- Outer segment of a prosthetic finger; a link bends it 92° as the finger closes.
- Datum: middle joint axis; z to the tip, y to the gripping side.
- Joint: 3 mm pin in a fork 11.1 mm wide; a plain sleeve, 5 mm outside and 10 mm long, turns on it with this part.
- Link: 1.5 mm thick, eye radius 1.95 mm, on a 2 x 10 mm pin at y 4.4, z 3.7. It pulls 273 N, and 289 N in the little finger, where the link is shorter.
- Torsion spring round the sleeve: 6.9 mm outside, about 7 mm wide, 0.7 mm wire. One 10 mm leg presses this part toward the back at y -4.5; the other leaves toward the knuckle.
- Rubber tip bonded on from z 21, and along the gripping side above y 3.6.
- Load: 32 N on the tip at z 31, either way.
- Room: 15 mm wide, z up to 40. Daily wear, -5 to 45 °C.
- 2,400 a year.

Spring, link and sleeve all meet at one joint, and 2,400 pieces a year pay for a tool that shapes the room for them. It is moulded in PA6-GF30; the two pin bores are reamed afterwards.

The tongue is 10.6 mm wide and runs in the fork with 0.25 mm each side. A 7.5 mm room for the coil leaves two cheeks of 1.5 mm, which hold the sleeve at about 25 MPa. Two lugs reach in over the spring to the link, so the pin is held right beside it: 289 / (2 × 8) = 18 MPa. A tunnel under the lugs takes the spring's front leg.

A pocket open to the gripping side keeps the walls even, and the rubber covers it. A wedge 4 mm wide and 9 mm long carries the tip; it is 6.6 mm deep at its root, where 32 N makes about 12 MPa. As it tapers, this rises to about 13 MPa near z 26.

The part in CadQuery (millimetres):

```python
"""Finger distal."""

import math
import cadquery as cq

DRAFT = 1.5
PIN = 2
DISTAL_ROWS = [(6.5, -6.8, 6.8, -6.9, 6.4, 2.5), (14, -6.6, 6.6, -6.6, 6.4, 2.4), (21, -6.2, 6.2, -6.1, 7.4, 2.3), (26.5, -5.7, 5.7, -4.7, 9, 2.4), (29, -5.5, 5.5, -3.8, 8.6, 2.4),
               (36.5, -4.8, 4.8, -1.1, 4.6, 2.6)]  # the pulp slopes 28 degrees toward the nail, and so lies flat on the thumb's
DISTAL_R, TIP_SEAM, TIP_FLOOR, TIP_DOME = 6.6, 21, 3.6, 3.5
DISTAL_PAD = 2.8  # the fullness of its gripping side
DISTAL_TONGUE = 10.6
CURL_PIN = (4.4, 3.7)
LINK_SLOT = 1.8
SPRING_ROOM, SLEEVE, DISTAL_ROOF = 7.5, (5, 10), -4.5  # the sleeve is the spring's arbor and the middle joint's bearing
COIL_ROOM, LEG_ROOM, LUG_END = 3.7, 2.2, 6.3
BLADE = (4, (-3.4, TIP_FLOOR), (0.8, TIP_FLOOR), 9)  # carries the rubber tip: width, y at its root and at its end, length


def plus(a, b, times=1):
    return tuple(u + times * v for u, v in zip(a, b))


def belt(*wheels):
    """An outline on the side plane like a belt laid anticlockwise round these wheels (u, v, radius)."""
    normals = []
    for a, b in zip(wheels, wheels[1:] + wheels[:1]):
        normals.append(math.atan2(b[1] - a[1], b[0] - a[0]) - math.acos((a[2] - b[2]) / math.dist(a[:2], b[:2])))
    path = cq.Workplane("YZ")
    for k, (u, v, radius) in enumerate(wheels):
        sweep = (normals[k] - normals[k - 1]) % math.tau
        first, middle, last = [(u + radius * math.cos(t), v + radius * math.sin(t)) for t in (normals[k - 1], normals[k - 1] + sweep / 2, normals[k])]
        path = path.lineTo(*first) if k else path.moveTo(*first)
        if radius:
            path = path.threePointArc(middle, last)
    return path.close()


def running(steps):
    """The running total of these steps, from 0."""
    run = [0]
    for step in steps:
        run.append(run[-1] + step)
    return run


def span_at(places, place):
    """The index of the last of these rising places that is not beyond the given one."""
    return sum(p <= place for p in places) - 1


def between(rows, places, place):
    """The row at a place, on curves that pass through the given rows and never overshoot them."""
    rates = [[(v - u) / (q - p) for u, v in zip(a, b)] for a, b, p, q in zip(rows, rows[1:], places, places[1:])]
    slopes = [rates[0], *([2 * p * q / (p + q) if p * q > 0 else 0 for p, q in zip(a, b)] for a, b in zip(rates, rates[1:])), rates[-1]]
    k = min(max(span_at(places, place), 0), len(rows) - 2)
    h = places[k + 1] - places[k]
    t = (place - places[k]) / h
    return [(1 + 2 * t) * (1 - t) ** 2 * a + t * (1 - t) ** 2 * h * p + t * t * (3 - 2 * t) * b + t * t * (t - 1) * h * q for a, b, p, q in zip(rows[k], rows[k + 1], slopes[k], slopes[k + 1])]


def row_at(rows, z):
    return between(rows, [r[0] for r in rows], z)


def arch(x0, x1, height, full, count):
    """Points (x, height) at even steps along a full arch, whose sides lean in by the draft."""
    rise = [(t, abs(math.sin(t)) ** (2 / full)) for t in (k * math.pi / 600 for k in range(601))]
    fine = [((x0 + x1) / 2 + ((x1 - x0) / 2 - abs(height) * r * math.tan(math.radians(DRAFT))) * math.copysign(abs(math.cos(t)) ** (2 / full), math.cos(t)), height * r) for t, r in rise]
    run = running(map(math.dist, fine, fine[1:]))
    points = [(x1, 0)]
    for k in range(1, count):
        s = run[-1] * k / count
        i = span_at(run, s)
        points.append(plus(fine[i], plus(fine[i + 1], fine[i], -1), (s - run[i]) / (run[i + 1] - run[i])))
    return [*points, (x0, 0)]


def curve(points, z, y=0):
    """A smooth edge through an arch's points, standing on y."""
    step, lean = math.dist(points[0], points[1]), math.tan(math.radians(DRAFT))
    ways = [cq.Vector(-lean, way * math.copysign(1, points[1][1]), 0) * step for way in (1, -1)]
    return cq.Edge.makeSpline([cq.Vector(x, y + h, z) for x, h in points], tangents=ways, parameters=list(range(len(points))), scale=False)


def section(row, palm):
    z, x0, x1, y0, y1, n = row
    y = (y0 + y1) / 2
    return cq.Wire.assembleEdges([curve(arch(x0, x1, edge - y, full, 12), z, y) for edge, full in ((y0, n), (y1, palm))])


def limb(rows, dome, palm, steps):
    """A smooth solid along z through rows. dome: the depth over which its far end closes; palm: the fullness on the +y side."""
    end = rows[-1][0]
    cap = []
    for f in (0.12, 0.25, 0.4, 0.55, 0.7, 0.82, 0.92, 0.98, 1):
        z, x0, x1, y0, y1, n = row_at(rows, end - dome * (1 - math.sqrt(1 - f * f)))
        x, y = (x0 + x1) / 2, (y0 + y1) / 2
        cap.append((z, x + (x0 - x) * f, x + (x1 - x) * f, y + (y0 - y) * f, y + (y1 - y) * f, n))
    rows = [*rows[:-1], *cap[::-1]]
    run = running(math.hypot(b[0] - a[0], max(abs(v - u) for u, v in zip(a[1:5], b[1:5]))) for a, b in zip(rows, rows[1:]))
    return cq.Workplane(obj=cq.Solid.makeLoft([section(between(rows, run, run[-1] * k / steps), palm) for k in range(steps + 1)]))


def pin_hole(at, width, d, lead=0.3):
    """A reamed hole across a piece of this width, at (y, z)."""
    half, r = width / 2, d / 2
    return (
        cq.Workplane("XY", origin=(0, *at))
        .polyline([(half, 0), (half, r + lead), (half - lead, r), (-half, r), (-half, 0)])
        .close()
        .revolve(360, (0, 0, 0), (1, 0, 0))
    )


def drafted(width, y0, y1, z0, z1, taper=1):
    """A block that is so wide at y0 and narrows all round toward y1."""
    less = abs(y1 - y0) * math.tan(math.radians(taper))
    return (
        cq.Workplane("XZ", origin=(0, y0, (z0 + z1) / 2))
        .rect(width, z1 - z0)
        .workplane(offset=y0 - y1)
        .rect(width - 2 * less, z1 - z0 - 2 * less)
        .loft(ruled=True)
    )


def rubber_zone():
    """Where the last segment is rubber: all round beyond the seam, and along its gripping side."""
    heel = DISTAL_ROWS[0][0] + 2
    return (
        cq.Workplane("YZ", origin=(-12, 0, 0))
        .polyline([(-12, TIP_SEAM - 0.3), (TIP_FLOOR, TIP_SEAM), (TIP_FLOOR, heel), (14, heel - 0.3), (14, 45), (-12, 45)])
        .close()
        .extrude(24)
    )


def blade():
    """The wedge that carries the rubber tip."""
    width, root, tip, long = BLADE
    return (
        cq.Workplane("YZ")
        .polyline([(root[0], TIP_SEAM - 1), (root[1], TIP_SEAM - 1), (tip[1], TIP_SEAM + long), (tip[0], TIP_SEAM + long - 0.3)])
        .close()
        .extrude(10, both=True)
        .edges("|X")
        .edges(cq.selectors.NearestToPointSelector((0, tip[0], TIP_SEAM + long - 0.3)))
        .fillet(1)
        .intersect(drafted(width, TIP_FLOOR + 1, -6, 0, 45))
    )


def phalanx_room():
    """The link's slot and the pockets that keep the walls even; they open toward the gripping side."""
    start, half = DISTAL_ROWS[0][0], DISTAL_ROWS[1][2]
    pocket = drafted(2 * (half - 3), 12, DISTAL_ROOF, start + 2.8, TIP_SEAM - 2)
    return [drafted(LINK_SLOT + 0.15, 12, 0, -1, start + 2, 0.5), drafted(SPRING_ROOM + 0.3, 12, DISTAL_ROOF, LUG_END, start + 4, 0.5), pocket]


def spring_room():
    """Open toward the knuckle: the room for the coil and its rear leg, and the tunnel under the lugs for its front leg."""
    top, half = DISTAL_ROOF + LEG_ROOM, SPRING_ROOM / 2
    plan = (
        cq.Workplane("XZ", origin=(0, 14, 0))
        .polyline([(-half - 0.15, -9), (half + 0.15, -9), (half, LUG_END + 1), (-half, LUG_END + 1)])
        .close()
        .extrude(26)
    )
    return (
        cq.Workplane("YZ")
        .polyline([(DISTAL_ROOF - 0.15, -9), (12, -9), (12, 0), (top + 0.1, 0), (top, LUG_END + 1), (DISTAL_ROOF + 0.02, LUG_END + 1)])
        .close()
        .extrude(half + 1, both=True)
        .union(cq.Workplane("YZ").circle(COIL_ROOM).extrude(half + 1, both=True))
        .intersect(plan)
    )


def roof_notch():
    """Ends the roof where the spring's rear leg passes."""
    return drafted(SPRING_ROOM + 0.3, -10, DISTAL_ROOF + 0.5, -12, -3, 0.5)


def phalanx_moulding():
    start, half = DISTAL_ROWS[0][0], DISTAL_TONGUE / 2
    side = belt((0, 0, DISTAL_R), (*CURL_PIN, 2.4), (3.5, start + 1.5, 0), (DISTAL_ROOF + 0.5, start + 1.5, 0), (DISTAL_ROOF - 0.6, start, 0))
    tongue = (
        cq.Workplane("XY")
        .polyline([(-half, 0), (0.12 - half, -10), (half - 0.12, -10), (half, 0), (half - 0.12, 10), (0.12 - half, 10)])
        .close()
        .extrude(20, both=True)
    )
    skin = limb(DISTAL_ROWS, TIP_DOME, DISTAL_PAD, 24)
    moulding = (
        side.extrude(10, both=True)
        .intersect(tongue)  # draft from the parting
        .union(skin.cut(rubber_zone()))
        .union(blade())
    )
    for room in [*phalanx_room(), roof_notch(), spring_room()]:
        moulding = moulding.cut(room)
    return moulding


result = (
    phalanx_moulding()
    .cut(pin_hole((0, 0), DISTAL_TONGUE, SLEEVE[0]))
    .cut(pin_hole(CURL_PIN, DISTAL_TONGUE, PIN))
)
```
